Each of the three bays in a furnace power cabinet has two uprights, and the electrical panels bolt to their front faces. All six are to be one part.

Heights are from the floor sheet.
- Ends: it stands on the floor and is welded under a roof rail at 1,694 mm.
- Panels, shelf and fan plate: M10 bolts from the front, in one upright line, at 647, 687, 767, 957, 1,042, 1,322 and 1,652 mm. They reach at least 10 mm into the upright, and one fitter must drive them from the front alone.
- Insulator stud: an M10 stud may end at the panel's back at 1,522 mm, 3 mm to one side of the bolt line.
- Hose clip: its M8 stud enters from the left at 542 mm, 30 mm behind the front face.
- Load: the centre bay is heaviest, with about 180 kg on two uprights, up to 160 mm in front of them.

Annual quantity is 360. The air inside is dry.

The bolts come from the front and the clip from the left, so the upright needs two flat faces at right angles. An equal angle of 50 x 50 x 10 mm has both, and its open back leaves the threads in reach of a tap. It is S235, sawn to 1,694 mm.

Ten millimetres of thickness gives the M10 bolts nearly seven turns of thread. The bolt line is in the middle of the front leg.

Half of 180 kg is 883 N. At 160 mm it bends the upright by 141 N·m, and with a bolt hole taken out the modulus is about 5,600 mm³, so the stress is 25 MPa.

Every upright gets all seven M10 holes and the M8, though no bay uses them all. One part then fits six places. The plain 18 mm hole at 1,522 mm clears the insulator's stud, which could otherwise hold the panel off its seat. It is powder coated with the body.

The model, in CadQuery:

```python
"""Panel upright."""

import cadquery as cq

BODY_H = 1800
SKIN = 3
BASE_H = 75
FLOOR = BASE_H + SKIN
TUBE = 50
ANGLE = 50
ANGLE_T = 10
POST_H = BODY_H - 2 * SKIN - TUBE
PANEL_Y = 560
PANEL_T = 20
UPRIGHT_X, UPRIGHT_Y, HANG_Z = 375, PANEL_Y + PANEL_T, 1730  # the panels hang by keyholes on their top bolts
SHELF_BOLTS, CENTRE_BOLTS, SIDE_BOLTS, HANG_BOLTS = (725, 765), (1120,), (765, 1400), (HANG_Z,)
RISER_SEAT_Z = 1600
GAP_CLIP_AT = (UPRIGHT_Y + 30, 620)
FAN_Z = 940
FAN_PLATE_BOLTS = (2 * UPRIGHT_X, 190)


def angle(leg, wall, length):
    """Upright, its heel on the z axis."""
    return (
        cq.Workplane("XY")
        .polyline([(0, 0), (leg, 0), (leg, wall), (wall, wall), (wall, leg), (0, leg)])
        .close()
        .extrude(length)
    )


def holes(d, at, plane):
    return cq.Workplane(plane).pushPoints(at).circle(d / 2).extrude(2 * ANGLE_T, both=True)


fan_levels = (FAN_Z - FAN_PLATE_BOLTS[1] / 2, FAN_Z + FAN_PLATE_BOLTS[1] / 2)
levels = sorted({*SHELF_BOLTS, *CENTRE_BOLTS, *SIDE_BOLTS, *HANG_BOLTS, *fan_levels})

result = (
    angle(ANGLE, ANGLE_T, POST_H - TUBE)
    .cut(holes(10, [(ANGLE / 2, z - FLOOR) for z in levels], "XZ"))  # M10
    .cut(holes(18, [(ANGLE / 2, RISER_SEAT_Z - FLOOR)], "XZ"))  # clears a standoff's stud
    .cut(holes(8, [(GAP_CLIP_AT[0] - UPRIGHT_Y, GAP_CLIP_AT[1] - FLOOR)], "YZ"))  # M8
)
```
